A spur pinion is keyed to the 24 mm shaft of a servo motor, and this part keeps it from creeping off. The pinion's end face stands 0.5 mm beyond the shaft's end. Its bore is 24 mm, its keyway is 8 mm wide and reaches 15.2 mm from the axis, and its tooth roots lie on a 43 mm circle. An M8 screw in the shaft's end pulls the part against the pinion through a serrated lock washer of 13 mm outside diameter. Spur teeth give no steady thrust, so the load is the screw's preload. Between the pinion's face and the roof there are 11.5 mm, of which lock washer and screw head take 5.2. It turns with the shaft at up to 5,000 rpm, in grease. Yearly need: 400.

A plain disc does this, laser cut from 3 mm stainless 304 sheet. It needs no plating that could flake into the grease.

The outside is 34 mm. That covers the keyway's corners, 15.7 mm from the axis, by 1.3 mm, so the key can't work out. It also stays 4.5 mm inside the tooth roots, clear of the mating gear. The disc bears on the pinion from the 24 mm bore outward, a ring about 5 mm wide.

The hole is 9 mm, the normal clearance for M8. From the lock washer's edge to the pinion's bore the disc bridges 5.5 mm with nothing beneath it, since the shaft ends 0.5 mm lower. That gap means the screw clamps the pinion and not the shaft, as long as the disc stays flat. Bent across the bridge, 3 mm of 304 that yields at 210 MPa gives way at about 7 kN. At the usual 25 N m an M8 screw pulls with about 16 kN and would dish the disc onto the shaft. So this screw must be tightened to 6 N m only: that gives about 4 kN, ample for a pinion without steady thrust. At 3 mm thick, the disc uses less than half of the 6.3 mm of height left for it.

CAD program (build123d, mm):

```python
"""Pinion washer."""

import math
from build123d import *

CLEAR = {3: 3.4, 4: 4.5, 5: 5.5, 6: 6.6, 8: 9, 10: 11, 12: 13.5, 16: 18}
PLATE = 3
Z = Vector(0, 0, 1)


def disc(d, x=0, y=0):
    return Face(Wire.make_circle(d / 2, Plane((x, y, 0))))


def spun(profile, axis=Z, origin=(0, 0, 0)):
    """A solid of revolution from (diameter, position) corners."""
    plane = Plane(origin, z_dir=axis)
    return Solid.revolve(Face(Wire.make_polygon([plane.from_local_coords((d / 2, 0, at)) for d, at in profile])), 360, Axis(origin, axis))


def rod(d, start, end, axis=Z, origin=(0, 0, 0), draft=0):
    return spun([(0, start), (d, start), (d - 2 * abs(end - start) * math.tan(math.radians(draft)), end), (0, end)], axis, origin)


def cut(*solids):
    add(list(solids), mode=Mode.SUBTRACT)


face = disc(34)
thickness = PLATE
holes = [(0, 0, CLEAR[8])]

with BuildPart() as flat:
    extrude(face, thickness, dir=Z)
    cut(*[rod(d, 0, thickness, origin=(x, y, 0)) for x, y, d in holes])

result = flat.part
```
